This wheel drives a rubber track with 1,000 N m either way, through mud and grit, and 400 are needed a year. The track's pitch is 90 mm, measured at cords 23 mm outside its inner face; the wheel pushes on steel cores that are 22 mm long between openings of 68 × 38 mm. From the track's middle plane, the shaft's bearing (45 mm bore) ends 41 mm inboard, a 60 mm lip seal runs from 39 to 31 inboard, its tube ends at 30, and a 56 mm washer under the shaft's nut clamps the wheel 28 outboard. The shaft has an involute spline of module 2 with 20 teeth, from 21 inboard to 26 outboard.

Teeth, disc and hub in one piece suit a sand casting at this volume. I use 42CrMo4, because the teeth can be induction-hardened against grit.

Nine teeth put the cords at 9 × 90 / 6.28 = 128.9 mm, so the roots lie at 105.9 mm. The tips reach 290 mm across. The teeth are 26 mm thick, which leaves 6 mm on each side in the track's openings, and they taper by 1.5 degrees to leave the mould.

The hub reaches inboard to the bearing, with a 60 mm land for the seal, and outboard to the washer, which sits in a recess 6 mm deep. A 46 mm counterbore clears the end of the bearing's journal. On the spline, 1,000 N m presses the flanks with only about 15 MPa.

Each root is flat over 24 mm, so that a 22 mm core seats on it with 1 mm to spare at each end, whether its corners are square or rounded. In a plain round root of 16 mm radius, a core with square corners would ride on its sides, 16 − √(16² − 11²) = 4.4 mm above the root, where the wheel's pitch is 93.1 mm instead of 90. A 5 mm radius joins each end of the flat to its tooth, and leaves no sharp corner to crack.

The model, in build123d:

```python
"""Sprocket. Its axis is z, which runs outboard; the track's middle plane lies at z = 500."""

import math
from build123d import *

def polar(radius, angle, centre=(0, 0)):
    return centre[0] + radius * math.cos(math.radians(angle)), centre[1] + radius * math.sin(math.radians(angle))


def heading(a, b):
    return math.degrees(math.atan2(b[1] - a[1], b[0] - a[0]))


def apex(a, to_a, b, to_b):
    """The point at those distances from a and b, on the left of the way from a to b."""
    span = math.dist(a, b)
    return polar(to_a, heading(a, b) + math.degrees(math.acos((to_a**2 + span**2 - to_b**2) / (2 * to_a * span))), a)


BEARING_6209 = (45, 85, 19)
AXLE_SEAL = (60, 85, 8)
DRAFT, FORGE_DRAFT = 1.5, 5
LEAN, FORGE_LEAN = (math.tan(math.radians(draft)) for draft in (DRAFT, FORGE_DRAFT))
GAUGE = 1000
TRACK_PITCH = 90
CORD_DEPTH = 23  # the steel cords, on which the pitch is measured
SPROCKET_TEETH, SPROCKET_TIP_D, SPROCKET_T = 9, 290, 26
SPROCKET_ROOT_R = SPROCKET_TEETH * TRACK_PITCH / (2 * math.pi) - CORD_DEPTH
SPROCKET_FLAT, SPROCKET_GAP_R, SPROCKET_CORNER_R, SPROCKET_CORNER_ANGLE = 24, 5, 5, 3  # each root is flat, so that a 22 mm core with square corners seats on it
AXLE_SPLINE = (2, 20)
SPLINE_PLAY = 0.16
FINAL_FROM = 36
AXLE_INNER_Z, AXLE_OUTER_Z = 105, 440  # bearings
AXLE_HUB_L, AXLE_HUB_PILOT = AXLE_INNER_Z - FINAL_FROM, 18
TUBE_END = 470
SPROCKET_FROM = AXLE_OUTER_Z + BEARING_6209[2]
SPROCKET_SEAT = SPROCKET_FROM + AXLE_HUB_L
SPROCKET_HUB_D, SPROCKET_RECESS_D, SPROCKET_RECESS = 100, 76, 6


def spline_bore(spline):
    """Clear of the root fillets that the hob leaves on the shaft."""
    return spline[0] * (spline[1] - 1.5)


SPROCKET_BACK, SPROCKET_FACE, SPROCKET_TOP = GAUGE / 2 - SPROCKET_T / 2, GAUGE / 2 + SPROCKET_T / 2, SPROCKET_SEAT + SPROCKET_RECESS
SPROCKET_HUB = [(BEARING_6209[0] + 1, SPROCKET_FROM, 0.5), (AXLE_SEAL[0], SPROCKET_FROM, 1.5), (AXLE_SEAL[0], TUBE_END + 3, -1), (SPROCKET_HUB_D - 10, TUBE_END + 3), (SPROCKET_HUB_D - 6, SPROCKET_BACK, -4),
                (SPROCKET_HUB_D + 20, SPROCKET_BACK), (SPROCKET_HUB_D + 20, SPROCKET_FACE), (SPROCKET_HUB_D + 4, SPROCKET_FACE, -4), (SPROCKET_HUB_D, SPROCKET_TOP), (SPROCKET_RECESS_D, SPROCKET_TOP, 1),
                (SPROCKET_RECESS_D, SPROCKET_SEAT), (spline_bore(AXLE_SPLINE), SPROCKET_SEAT), (spline_bore(AXLE_SPLINE), SPROCKET_FROM + AXLE_HUB_PILOT), (BEARING_6209[0] + 1, SPROCKET_FROM + AXLE_HUB_PILOT)]
BASE = (Align.CENTER, Align.CENTER, Align.MIN)


def half_section(profile):
    with BuildSketch(Plane.XZ, mode=Mode.PRIVATE) as section:
        Polygon(*[(d / 2, z) for d, z, *_ in profile], align=None)
        for d, z, *edge in profile:
            if edge:
                corner = section.vertices().sort_by_distance((d / 2, z, 0))[0]
                chamfer(corner, edge[0]) if edge[0] > 0 else fillet(corner, -edge[0])
    return section.sketch


def loop(circles, grow=0, bows=None):
    """A closed line anticlockwise round circles (x, y, radius; a negative one is a hollow), as (start, middle, end) of each arc and span."""
    circles, spans, parts = [(x, y, r + grow) for x, y, r in circles], [], []
    for (*a, ra), (*b, rb), bow in zip(circles, circles[1:] + circles[:1], bows or [None] * len(circles)):
        if bow:
            centre = apex(a, bow + grow - ra, b, bow + grow - rb)
            leaves, meets = heading(centre, a), heading(centre, b)
            spans.append((leaves, polar(bow + grow, leaves + (meets - leaves) % 360 / 2, centre), meets))
        else:
            normal = heading(a, b) - math.degrees(math.acos((ra - rb) / math.dist(a, b)))
            spans.append((normal, None, normal))
    for k, (*centre, r) in enumerate(circles):
        arrives, (leaves, middle, meets), (*following, next_r) = spans[k - 1][2], spans[k], circles[(k + 1) % len(circles)]
        turn = (leaves - arrives) % 360 if r > 0 else -((arrives - leaves) % 360)
        parts.append((polar(r, arrives, centre), polar(r, arrives + turn / 2, centre), polar(r, leaves, centre)))
        parts.append((polar(r, leaves, centre), middle, polar(next_r, meets, following)))
    return parts


def enclosed(circles, grow=0, z=0, bows=None):
    with BuildSketch(Plane.XY.offset(z), mode=Mode.PRIVATE) as outline:
        if len(circles) == 1:
            with Locations(circles[0][:2]):
                Circle(circles[0][2] + grow)
        else:
            with BuildLine():
                for start, middle, end in loop(circles, grow, bows):
                    ThreePointArc(start, middle, end) if middle else Line(start, end)
            make_face()
    return outline.sketch


def drafted(circles, foot, top, stock=0):
    """Two outlines to loft: a pad that narrows from its foot by the draft, and goes on below it by the stock."""
    return [enclosed(circles, stock * LEAN, foot - stock), enclosed(circles, -abs(top - foot) * LEAN, top)]


def half_tooth(module, teeth, radius, shift, backlash):
    """Half the angle that an involute tooth of 20 degrees takes at that radius."""
    pressure = math.radians(20)
    roll = math.acos(min(1, module * teeth / 2 * math.cos(pressure) / radius))
    thickness = module * (math.pi / 2 + 2 * shift * math.tan(pressure)) - backlash
    return math.degrees(thickness / (module * teeth) + math.tan(pressure) - pressure - math.tan(roll) + roll)


def spline_outline(spline):
    """The broach for a hub on an involute spline."""
    module, teeth = spline
    radii = [module * (teeth / 2 + k) for k in (-1.05, -0.3, 0.35, 1.1)]
    return [polar(r, 360 * k / teeth + way * half_tooth(module, teeth, r, 0, -SPLINE_PLAY / 2)) for k in range(teeth) for way in (-1, 1) for r in radii[::-way]]


def spline_hole(spline, z):
    with BuildSketch(Plane.XY.offset(z), mode=Mode.PRIVATE) as hole:
        Polygon(*spline_outline(spline), align=None)
    return hole.sketch


def sprocket_outlines():
    step, circles = 360 / SPROCKET_TEETH, []
    for a in (k * step for k in range(SPROCKET_TEETH)):
        circles += [(*polar(SPROCKET_TIP_D / 2 - SPROCKET_CORNER_R, a + way * SPROCKET_CORNER_ANGLE), SPROCKET_CORNER_R) for way in (-1, 1)]
        circles += [(*polar(SPROCKET_FLAT / 2, a + step / 2 + way * 90, polar(SPROCKET_ROOT_R + SPROCKET_GAP_R, a + step / 2)), -SPROCKET_GAP_R) for way in (-1, 1)]
    return drafted(circles, SPROCKET_BACK, SPROCKET_FACE)


with BuildPart() as sprocket:
    loft(sprocket_outlines(), ruled=True)
    with Locations((0, 0, SPROCKET_BACK)):
        Cylinder(SPROCKET_HUB_D / 2 - 10, SPROCKET_T, align=BASE, mode=Mode.SUBTRACT)
    revolve(half_section(SPROCKET_HUB), Axis.Z)
    extrude(spline_hole(AXLE_SPLINE, SPROCKET_FROM), AXLE_HUB_L, mode=Mode.SUBTRACT)

result = sprocket.part
```
